- Restricts the air under an air shower's door without dragging on the sill.
- Mates with the leaf's underside, which is 786 mm long and 40 mm thick, with 35 mm of it flat.
- The flat steel sill lies 5.8 mm below the leaf's underside, along its whole length and thickness.
- The door swings out over the sill many times a day, and a closer must shut it unaided. It has 18 N m, of which the frame's seals take 4.
- The leaf may sag by up to 2 mm over the years; the sweep must then yield and not jam.
- Wiped with 70% isopropanol, 5 to 40 °C.
- Needed: 600 a year.

A lip pressed on the sill would seal better, but it would rub at every swing and work against the closer. I let the sweep stop short of the sill and put three fins in a row, so that air must pass three narrow gaps.

The strip is 5 mm high in all, which leaves 0.8 mm over the sill. The fins are 0.6 mm thick, 7 mm apart, and stand 3.8 mm out of a 1.2 mm base. If the leaf sags by 2 mm they touch by 1.2 and bend, and they are this thin for the closer's sake. In silicone of 50 Shore A, with a modulus of 2.5 MPa, a fin as thick as the base would buckle at π² × 2.5 × 0.144 / (4 × 3.8²) = 0.06 N per mm of length, so three such fins would press on the sill with about 144 N. At a friction of 0.5 and a mean lever of 0.39 m that drags with 28 N m, where the closer has 14 left, and the door would stay ajar. Half the thickness cuts the drag to an eighth, or 3.5 N m, and the closer still shuts the door.

Silicone stays soft over the temperature range and stands the alcohol. The section is the same all along, so it is extruded and cut square. The base is 16 mm wide, well within the flat, and gives a full face for bonding. At 780 mm the strip ends 3 mm short of each end of the leaf, clear of the frame.

The model, in build123d:

```python
"""Door sweep."""

from build123d import *

LEAF_W = 786
SEAL_WALL = 1.2
SWEEP_L, SWEEP_W, SWEEP_H, SWEEP_PITCH, SWEEP_FINS = LEAF_W - 6, 16, 5, 7, 3  # its fins pass 0.8 over the sill
SWEEP_FIN_T = 0.6  # if the leaf sags, the closer can still drag them over the sill

with BuildPart() as sweep_strip:
    with BuildSketch(Plane.YZ):
        Rectangle(SWEEP_W, SEAL_WALL, align=(Align.CENTER, Align.MAX))
        with GridLocations(SWEEP_PITCH, 0, SWEEP_FINS, 1):
            Rectangle(SWEEP_FIN_T, SWEEP_H, align=(Align.CENTER, Align.MAX))
    extrude(amount=SWEEP_L / 2, both=True)

result = sweep_strip.part
```
